- One of two identical gears that turn a toy's drive through a right angle, 1 to 1. 200,000 a year.
- Datum: the point where the two shafts' axes cross.
- Each steel shaft has a shoulder of 3.6 mm diameter facing away from that point, at 3.3 mm. Beyond it is a seat of 2.6 mm diameter up to 7.2 mm, with fine knurls that stand 0.05 mm proud, then a journal of 2.5 mm.
- The gear comes over the journal and must not slip on its seat.
- Bearing walls begin about 7.7 mm from the crossing point. Under the level shaft, a floor lies 6.5 mm from its axis.
- 83 N·mm with the motor stalled; about 200 rpm in normal running, one way only.
- Greased, with some floor dust.

The space between crossing point and bearing wall sets the length: teeth start at 3.3 mm, against the shaft's shoulder, and the hub ends at 7.5 mm, just clear of the wall.

Twelve teeth of module 0.8 on a 45 degree cone suit the load. At a radius of about 4 mm, 83 N·mm makes some 21 N on the teeth. The outside is trimmed to a diameter of about 10.8 mm, which leaves 1.1 mm to the floor.

The bore is 2.55 mm. It slides over the 2.5 mm journal and becomes tight only on the 2.6 mm knurled seat, so the grip is not scraped away on the way there. The shoulder then fixes the gear's place and with it the mesh. A hub of 5.2 mm diameter backs the press fit, and both ends of the bore have a lead-in.

Acetal, injection moulded, gives finished teeth without cutting. It springs enough to hold on the knurl. Two acetal gears wear faster on each other than acetal does on nylon, so this pair depends on its grease.

CAD program (CadQuery, mm):

```python
"""Bevel gear. One of an equal pair, with the apex of its cone at the origin."""

import math
import cadquery as cq

BEVEL_SEAT_D = 2.6
SHAFT_POINT = 0.3
PRESS = 0.05
BACKLASH = 0.1
BEVEL_MODULE, BEVEL_TEETH, BEVEL_Z = 0.8, 12, (3.3, 5.8, 7.5)  # small end, back and hub end, from the apex
WIDE_HUB_D = 5.2
PRESSURE = math.radians(20)


def toothed(teeth, flank, z):
    """A closed outline with a tooth on +x; flank lists radius and half angle from the root to the tip."""
    def side(j, sign):
        angles = [(r, 2 * math.pi * j / teeth + sign * half) for r, half in flank]
        return [(r * math.cos(a), r * math.sin(a)) for r, a in angles]

    outline = cq.Workplane("XY", origin=(0, 0, z)).moveTo(*side(0, -1)[0])
    for k in range(teeth):
        up, down, following = side(k, -1), side(k, 1), side(k + 1, -1)
        outline = (
            outline.lineTo(*up[1])
            .threePointArc(up[2], up[3])
            .lineTo(*down[3])
            .threePointArc(down[2], down[1])
            .lineTo(*down[0])
            .lineTo(*following[0])
        )
    return outline.close().val()


def bore(part_height, d, z0=0):
    """A bore with a lead-in at each open end."""
    r, z1 = d / 2, z0 + part_height
    return (
        cq.Workplane("XZ")
        .polyline([
            (0, z0), (r + SHAFT_POINT, z0), (r, z0 + SHAFT_POINT),
            (r, z1 - SHAFT_POINT), (r + SHAFT_POINT, z1), (0, z1),
        ])
        .close()
        .revolve(360, (0, 0, 0), (0, 1, 0))
    )


small, back, end = BEVEL_Z
pitch, cone = math.pi / 4, BEVEL_MODULE * BEVEL_TEETH / 2 * math.sqrt(2)
base = math.asin(math.sin(pitch) * math.cos(PRESSURE))
root, tip = pitch - math.atan(1.25 * BEVEL_MODULE / cone), pitch + math.atan(0.95 * BEVEL_MODULE / cone)


def rolled(polar):
    return math.acos(min(math.cos(polar) / math.cos(base), 1)) / math.sin(base) - math.acos(min(math.tan(base) / math.tan(polar), 1))


def half(polar):
    return (math.pi / 2 - 0.6 * BACKLASH / BEVEL_MODULE) / BEVEL_TEETH + rolled(pitch) - rolled(max(polar, base))


ends = [
    toothed(BEVEL_TEETH, [(z * math.tan(polar), half(polar)) for polar in (root, base, (base + tip) / 2, tip)], z)
    for z in (small, back)
]
blank = cq.Workplane("XY").circle(cone * math.sin(tip) + 0.1).extrude(back + 1)
hub = cq.Workplane("XY", origin=(0, 0, back)).circle(WIDE_HUB_D / 2).extrude(end - back)

result = (
    cq.Workplane(obj=cq.Solid.makeLoft(ends, True))
    .intersect(blank)
    .union(hub)
    .cut(bore(end - small, BEVEL_SEAT_D - PRESS, small))
)
```
